- Column that holds the two plates of a drone's body box 62.5 mm apart, face to face.
- Each plate is 1.21 mm thick with a 4.5 mm hole on the column's axis.
- From above comes an M4 screw that reaches 6.8 mm into the column, or a stud that reaches 4.8 mm.
- From below comes an M4 screw that reaches up to 9.8 mm in; at eight places it also holds a landing leg's clamp.
- A hard landing presses on it with about 100 N.
- It must be possible to hold it still with a spanner while either screw is turned.
- Outdoor use, damp. 2,400 a year.

At 2,400 a year this should need as few cuts as possible. Hexagon bar already has the spanner flats, so the piece is sawn, faced to 62.5 mm and tapped at both ends, then anodised. 6061-T6 cuts cleanly and is light.

I take bar 7 mm across flats. It leaves 1.5 mm of metal round an M4 thread, and at the threaded ends an area of about 30 mm². The landing load of 100 N is then some 3 MPa.

The threads are 12 mm deep, which takes the longest screw, 9.8 mm, without bottoming. Both ends are alike, so it can't be fitted upside down. The middle stays solid: tapping right through would take longer and gain nothing.

The model, in CadQuery:

```python
"""Spacer."""

import math

import cadquery as cq

PITCH = {3: 0.5, 4: 0.7, 5: 0.8}
CORE = {3: 2.5, 4: 3.3, 5: 4.2}
BAY = 62.5
SPACER_FLATS, SPACER_THREAD = 7, 12


def hexagon(flats):
    return cq.Workplane("XY").polygon(6, flats / math.cos(math.pi / 6))


def blind_thread(body, face, m, depth):
    return (
        body.faces(face)
        .workplane(origin=(0, 0, 0))
        .cboreHole(CORE[m], m, depth, depth=depth + 3 * PITCH[m])
    )


spacer = hexagon(SPACER_FLATS).extrude(BAY)
spacer = blind_thread(spacer, "<Z", 4, SPACER_THREAD)
spacer = blind_thread(spacer, ">Z", 4, SPACER_THREAD)

result = spacer
```
